The motor and encoder cables of a welding robot plug in at this plate on the side of its foot, which has to keep out dust and splashes. With the plate's centre as datum, the foot offers a flat face with M5 threads at x = ±74 and y = −73, 0 and 73, round a window 126 mm wide that reaches from y = −60 to 70. Four reliefs in that face, 7 mm across and 4 mm deep at x = ±65 and y = −54 and −22, take the ends of connector screws that come through the plate beside the window. The plate carries two bulkhead connectors with M4 screws (cut-outs 108 × 36 and 66 × 36 mm, screws on 130 × 32 and 83 × 32, each 57 mm wide over its locking levers), an M8 bulkhead grease nipple with a 13 mm nut, and an M4 earth lug on the inside; 400 a year.

The levers set the layout. At 57 mm wide, the connectors need more than that between centres, so I place them 62 mm apart, at y = −38 and 24, which leaves 5 mm between levers. The nipple goes above them at y = 61, where its nut clears the upper levers by about 1 mm at its corners. The earth thread sits to the side at x = 52.

The plate is flat S235, laser-cut to 164 × 160 mm and zinc plated, so that the earth lug meets bare metal instead of paint. It is 4 mm thick because the connector screws are tapped straight into it: 4 mm gives M4 a full diameter of thread, so no loose nuts are needed behind the plate. Six 5.5 mm holes fix it to the foot, and its flat back is bedded on liquid gasket.

CAD program (FreeCAD, mm):

```python
"""Connector plate."""

import FreeCAD as App
import Part
from FreeCAD import Vector

CLEARANCE = 5.5  # M5
TAP = 4  # M4


def grid(w, h, centre=(0, 0)):
    return [(centre[0] + i * w / 2, centre[1] + j * h / 2) for i, j in ((1, 1), (-1, 1), (-1, -1), (1, -1))]


NIPPLE_AT = (-20, 61)
NIPPLE_HOLE = 8.4
PANEL, PANEL_T, EARTH_AT = (164, 160), 4, (52, -5)
PANEL_SCREWS = [(x, y) for x in (-74, 74) for y in (-73, 0, 73)]
# Each socket: screw pitch, cutout, centre
POWER_SOCKET = (130, 32), (108, 36), (0, -38)  # Han 24B bulkhead housing
SIGNAL_SOCKET = (83, 32), (66, 36), (0, 24)  # Han 10B bulkhead housing
SOCKETS = POWER_SOCKET, SIGNAL_SOCKET
SOCKET_PLACES = [place for pitch, cut, at in SOCKETS for place in grid(*pitch, at)]


def oblong(size, centre, corner, height):
    """A block on z = 0 with rounded upright edges."""
    w, h = size
    block = Part.makeBox(w, h, height, Vector(centre[0] - w / 2, centre[1] - h / 2, 0))
    upright = [e for e in block.Edges if e.BoundBox.ZLength > height / 2]
    return block.makeFillet(corner, upright)


def pierce(places, d):
    return [Part.makeCylinder(d / 2, PANEL_T + 2, Vector(x, y, -1)) for x, y in places]


PANEL_TAPS = [*SOCKET_PLACES, EARTH_AT]

plate = oblong(PANEL, (0, 0), 6, PANEL_T)
cutters = []
for pitch, cut, at in SOCKETS:
    window = oblong(cut, at, 3, PANEL_T + 2)
    cutters.append(window.translated(Vector(0, 0, -1)))
cutters += pierce(PANEL_SCREWS, CLEARANCE)
cutters += pierce([NIPPLE_AT], NIPPLE_HOLE)
cutters += pierce(PANEL_TAPS, TAP)

result = plate.cut(cutters)
Part.show(result)
```
